A depth camera must look down at the floor from a robot's sloping front. Two small blocks, one under each of its ears, set the angle.

Datum: on the flat seat, halfway up it and in line with the ear's hole; x across, y up along the seat, z out.
- Seat: 3 mm plastic wall, flat from y −10 to 10. M3 x 8 screws come from behind at x ±7, y 3
- Camera ear: 2.5 mm thick, 9 mm wide, with one 3.4 mm hole, held by an M3 x 8 screw. The ear's underside at the hole lies at y 1.6, z 11.4
- The camera looks 47 degrees down from the seat's normal
- Camera: 40 g; the angle must not drift when the robot is knocked
- Room: 26 mm wide, 20 mm high
- Two per robot, 4,000 a year

Only the angle matters, and it is the same all along the block. So the section can be an extruded aluminium profile, and each wedge a 22 mm slice sawn from it. The die holds the 47 degrees, whoever does the sawing. Metal also keeps its threads when the camera is changed.

The foot is 17 mm long, within the flat seat. The sloping face starts 1.6 mm above the foot, so there is no knife edge, and ends 15.4 mm up, where the section turns square to the slope.

All three holes are tapped M3, 6.5 mm deep, in a jig. The screws reach 5 and 5.5 mm in. The two foot holes are 7 mm to either side of the camera's, so the drillings pass each other with about 4 mm between them. The two foot screws also stop the block from turning.

CAD program (build123d, mm):

```python
"""Camera wedge."""

import math
from build123d import *

POD_TILT = 22
CAMERA_DIP = 25
WEDGE_L, WEDGE_FOOT, WEDGE_FACE, WEDGE_SCREWS, WEDGE_THREAD = 22, (-7.5, 9.5), 21, [(-7, 3), (7, 3)], 6.5
WEDGE_SLOPE = Pos(0, -9, 0) * Rot(POD_TILT + CAMERA_DIP, 0, 0)
CAMERA_SEAT = WEDGE_SLOPE * Pos(0, 15.6, 0)
WEDGE_HOLES = [CAMERA_SEAT, *[Pos(x, y, 0) * Rot(180, 0, 0) for x, y in WEDGE_SCREWS]]


def outline(*corners):
    """A flat polygon; a corner's third number rounds it."""
    with BuildSketch() as sketch:
        Polygon(*[corner[:2] for corner in corners], align=None)
        for x, y, radius in (corner for corner in corners if len(corner) > 2):
            fillet(sketch.vertices().sort_by_distance((x, y, 0))[0], radius)
    return sketch.face()


front, back = WEDGE_FOOT
root, top = [(WEDGE_SLOPE * Pos(0, y, 0)).position for y in (0, WEDGE_FACE)]
slope = math.tan(math.radians(POD_TILT + CAMERA_DIP))
corners = [(front, 0), (back, 0), (back, top.Z - (back - top.Y) / slope), (top.Y, top.Z), (front, (front - root.Y) * slope)]
with BuildPart() as wedge:
    extrude(Plane.YZ * outline(*corners), WEDGE_L / 2, both=True)
    with Locations(*WEDGE_HOLES):
        Hole(1.5, WEDGE_THREAD)  # tapped M3
        Hole(1.25, WEDGE_THREAD + 1.5)

result = wedge.part
```
